Six short uprights, 1800 a year, carry the two 80 mm wide beams on which a fast gantry runs, 256.5 mm above a steel deck. Braking pushes up to 2036 N along one beam, shared by its three uprights, and the beam should move by no more than 0.01 mm. Heights here are from the deck. Depending on its place, an upright also takes:
- a wall panel's M4 screw, mid outer face, at 41.5 mm;
- a cable tray's M5 screw, mid inner face, at 186.5 mm;
- an air regulator on a side face, M4 at 44.5 and 218.5 mm, 26.5 mm inward of the axis;
- a light grid on either side face, on a line through a point at 137.7 mm, 0.45 mm inward of the axis, that leans outward by 7° at the top: M4 screws 140 mm apart and 3 mm pegs 160 mm apart.

Stiffness rules here, so I take 80 x 80 x 6 mm S235 box section, as wide as the beam, sawn to 256.5 mm and welded at both ends. Each upright gets 2036 / 3 = 679 N. Held at both ends it bends by FL³/12EI = 679 x 256.5³ / (12 x 210 000 x 1.54 million) = 0.003 mm. In so short a piece shear counts nearly as much: with half the section, 857 mm², taking it, FL/GA = 679 x 256.5 / (81 000 x 857) = 0.0025 mm. Together that is 0.0055 mm, within the 0.01 mm allowed.

The 6 mm wall also gives M4 and M5 screws enough thread, so nothing has to be reached from inside the tube.

All six pieces carry every hole, although no place uses them all. One drawing and one jig then serve 1800 pieces. The holes are drilled and tapped after welding, because the light grid's beams have to line up across the machine. Its pegs get 3.4 mm holes, and it can be fitted to either side face.

CAD program (CadQuery, mm):

```python
"""Column. z is measured from the floor, with the deck at 718.5; x = 0 is the column's axis, and +X points out of the cabinet."""

import math

import cadquery as cq

SIDES = (-1, 1)
CLEAR = {2.5: 2.9, 3: 3.4, 4: 4.5, 5: 5.5, 6: 6.6, 8: 9, 10: 11}
SHEET = 1.5
HALF_W = 500
WAIST_Z = 720
TUBE = 80
TUBE_WALL = 6
FRAME_X = HALF_W - SHEET
POST_AT_X = FRAME_X - TUBE / 2
DECK_Z = WAIST_Z - SHEET
BEAM_Z = (975, 1055)
COLUMN_SCREW_Z = 760
TROUGH_SCREW_Z = 905
PASS_Z = 900
GRID_AT, GRID_TILT = (483, PASS_Z + 3.5), 7  # the light grid's seventh beam from the top: x from the machine's middle, z from the floor; the row leans outward at the top
GRID_BEAMS = 23
GRID_ABOVE = 6
GRID_PITCH = 10
GRID_PEG = (3, 4)
GRID_SCREWS, GRID_PEGS = ([(-19, y) for y in (-half, half)] for half in (70, 80))  # from a bar's middle: outward, and along it
EAR = 14
AIR_SET = (44, 160, 53)
AIR_SET_AT = (-432, 850)
AIR_SET_SCREWS = [(AIR_SET_AT[0], AIR_SET_AT[1] + side * (AIR_SET[1] + EAR) / 2) for side in SIDES]


def upright(zs, size, wall):
    base = cq.Workplane("XY", origin=(0, 0, zs[0]))
    length = zs[1] - zs[0]
    inner = size - 2 * wall
    outside = base.rect(size, size).extrude(length).edges("|Z").fillet(1.5 * wall)
    inside = base.rect(inner, inner).extrude(length).edges("|Z").fillet(0.5 * wall)
    return outside.cut(inside)


def grid_place(spots):
    """Spots on a light grid's bar, as x and z on the column's face."""
    tilt = math.radians(GRID_TILT)
    middle = GRID_PITCH * (GRID_ABOVE - GRID_BEAMS // 2)
    return [
        (
            GRID_AT[0] - POST_AT_X + out * math.cos(tilt) + (middle + along) * math.sin(tilt),
            GRID_AT[1] - out * math.sin(tilt) + (middle + along) * math.cos(tilt),
        )
        for out, along in spots
    ]


column = upright((DECK_Z, BEAM_Z[0]), TUBE, TUBE_WALL)
column = column.cut(
    cq.Workplane("YZ", origin=(TUBE / 2, 0, COLUMN_SCREW_Z)).circle(4 / 2).extrude(-TUBE_WALL)
)
column = column.cut(
    cq.Workplane("YZ", origin=(-TUBE / 2, 0, TROUGH_SCREW_Z)).circle(5 / 2).extrude(TUBE_WALL)
)
column = column.cut(
    cq.Workplane("XZ", origin=(0, -TUBE / 2, 0))
    .pushPoints([(-POST_AT_X - x, z) for x, z in AIR_SET_SCREWS])
    .circle(4 / 2)
    .extrude(-TUBE_WALL)
)
# either face takes a light grid's bar
for spots, d in ((GRID_SCREWS, 4), (GRID_PEGS, CLEAR[GRID_PEG[0]])):
    column = column.cut(
        cq.Workplane("XZ").pushPoints(grid_place(spots)).circle(d / 2).extrude(TUBE / 2, both=True)
    )

result = column
```
